Four of these hold the working plate of a robot gripper under its mounting plate. They are part of the load that the robot carries, so grams count.

Height is measured from the working plate's upper face. The mounting plate's underside is 215 mm above it, and a centring tube between the plates has exactly that length. Each plate is 20 mm thick and has a Ø11 hole on the pillar's axis. The lower end stands in a loose cup: pocket Ø25.3, floor 5 mm thick with a hole through it, rim 20 mm high.

Swinging and weight together pull or push each one with up to 2 kN; the tube takes the sideways force. Dusty air. That makes 240 a year.

The length follows from the plates: 215 mm less the cup's 5 mm floor is 210 mm. It must match the centring tube, so both ends are faced on the lathe, not just sawn.

Solid Ø25 bar in 6061-T6 fits the cup and leaves 7.5 mm of wall round an M10 thread. A 2 kN push gives 5 MPa at the tapped ends, and the same pull puts 34 MPa on an M10 screw. Aluminium weighs about 0.27 kg here; steel would weigh 0.8 kg, or 2 kg more for the four.

Both ends are tapped M10, 28 mm deep. An M10 × 45 screw then holds 25 mm at the top and 20 mm at the bottom, at least twice its diameter in soft metal. The rims have 0.5 mm chamfers, and the bar is left bare.

CAD program (build123d, mm):

```python
"""Pillar. Its lower end is on z = 0, which is 5 mm above the working plate's upper face.

TOOL_Z (mounting plate's upper face) and MAIN_Z (working plate's underside) are heights above the robot's base.
"""

from functools import cache
from build123d import *

PITCH = {3: 0.5, 4: 0.7, 5: 0.8, 6: 1, 8: 1.25, 10: 1.5, 12: 1.75, 16: 2}
LEAD_IN = 0.5  # chamfer on seats, spigots and turned edges
TOOL_Z = 1355
PLATE_T = 20
MAIN_Z = 1100
MAIN_TOP, TOP_Z = MAIN_Z + PLATE_T, TOOL_Z - PLATE_T
PILLAR_D = 25
PILLAR_FLOOR = 5
UP = (0, 0, 1)
DOWN = (0, 0, -1)
CUT = Mode.SUBTRACT


def facing(way, level, points=((0, 0),)):
    """Places on a face that looks along way; level is its coordinate, the points give the other two."""
    axis = [abs(v) for v in way].index(1)
    return [Plane((*p[:axis], level, *p[axis:]), z_dir=way).location for p in points]


def drill(places, d, depth):
    with Locations(*places):
        Cylinder(d / 2, depth, align=(Align.CENTER, Align.CENTER, Align.MAX), mode=CUT)


def tap(places, d, depth):
    """A blind thread, with the tap drill three pitches deeper."""
    drill(places, d, depth)
    drill(places, round(d - PITCH[d] + 0.01, 1), depth + 3 * PITCH[d])


def spin(profile, mode=Mode.ADD, about=Axis.Z):
    """Revolves a closed list of (diameter, z) about Z, or about X."""
    with BuildSketch(Plane.XZ if about == Axis.Z else Plane.ZX) as half:
        with BuildLine():
            Polyline([(d / 2, z) for d, z in profile], close=True)
        make_face()
    revolve(half.sketch, about, mode=mode)


def broken(*profile):
    """An anticlockwise (diameter, z) profile with a lead-in on each square outer corner."""
    out = []
    for a, b, c in zip(profile[-1:] + profile[:-1], profile, profile[1:] + profile[:1]):
        u, v = (Vector((q[0] - p[0]) / 2, q[1] - p[1]).normalized() for p, q in ((a, b), (b, c)))
        if b[0] and u.cross(v).Z > 0.99:
            out += [(b[0] + 2 * LEAD_IN * w.X, b[1] + LEAD_IN * w.Y) for w in (-u, v)]
        else:
            out.append(b)
    return out


def rod_profile(d, z0, z1):
    return broken((0, z0), (d, z0), (d, z1), (0, z1))


TRUNK_L = TOP_Z - MAIN_TOP
PILLAR_L = TRUNK_L - PILLAR_FLOOR
PILLAR_PROFILE = rod_profile(PILLAR_D, 0, PILLAR_L)


@cache
def make_pillar():
    with BuildPart() as pillar:
        spin(PILLAR_PROFILE)
        tap(facing(DOWN, 0) + facing(UP, PILLAR_L), 10, 28)
    return pillar.part


result = make_pillar()
```
